Inside a robot's hollow arm, a small linear stepper pushes the gripper open. It needs a mount that stands on the arm's floor.

The stepper is 20 mm square. Its front has a 15 mm pilot, 1.5 mm high, and four M2 threads, 2.5 mm deep, on a 16 mm square. Its axis runs along the arm, 35 mm above the floor and on the arm's middle plane. The body sits on the tower's side of the mount, and the rod pushes outward through it with up to 45 N.

The floor is 10 mm thick, with two countersunk holes for M3 x 16 screws from below. They lie 6.5 mm either side of the middle plane.

The room is 51 mm high, and 12.5 mm wide on the narrower side. Two leads must pass over the top. The arm's cover keeps liquid off. Plan for 400 a year.

A plain upright plate does the job: 24 mm wide, 47 mm high and 6 mm thick. It is sawn from aluminium 6061-T6 flat bar, drilled on the mill and tapped in a jig.

The stepper's push tries to tip the plate backward, with 45 x 35 = 1,575 N mm at the foot. In the plate that is 1,575 / (24 x 6² / 6) = 11 MPa. The screws feel it more. They sit 3 mm from the edge that it tips over, so they share 1,575 / 3 = 525 N, about 260 N each. An M3 screw carries that with the 6 mm that engage.

The pilot's hole is 15.2 mm, so the pilot centres the stepper and the four 2.4 mm holes only clamp it.

The width leaves 0.5 mm to the nearer wall. The height leaves 2.8 mm of metal over the upper screw holes, and 4 mm above the plate for the leads.

CAD program (CadQuery, mm):

```python
"""Actuator bracket."""

import cadquery as cq

ARM_RAIL = 10
PUSH_Z = 45
BRACKET = (6, 24, 47)
BRACKET_YS = (-6.5, 6.5)
ACTUATOR_PITCH = 16
ACTUATOR_PILOT = 15
PITCH, CLEAR = {2: 0.4, 2.5: 0.45, 3: 0.5, 4: 0.7, 5: 0.8}, {2: 2.4, 2.5: 2.9, 3: 3.4, 4: 4.5}


def tap(points, d, depth):
    """Blind threads, with the core hole two pitches deeper."""
    holes = cq.Workplane("XY").pushPoints(points)
    thread = holes.circle(d / 2).extrude(depth)
    core = holes.circle((d - PITCH[d]) / 2).extrude(depth + 2 * PITCH[d])
    return thread.union(core)


thick, width, height = BRACKET
actuator = cq.Workplane("YZ", origin=(0, 0, PUSH_Z - ARM_RAIL))
pilot = actuator.circle((ACTUATOR_PILOT + 0.2) / 2).extrude(thick)
screws = actuator.rarray(ACTUATOR_PITCH, ACTUATOR_PITCH, 2, 2).circle(CLEAR[2] / 2).extrude(thick)

bracket = (
    cq.Workplane("XY")
    .box(thick, width, height, centered=(False, True, False))
    .cut(pilot)
    .cut(screws)
    .cut(tap([(thick / 2, y) for y in BRACKET_YS], 3, 8))
)

result = bracket
```
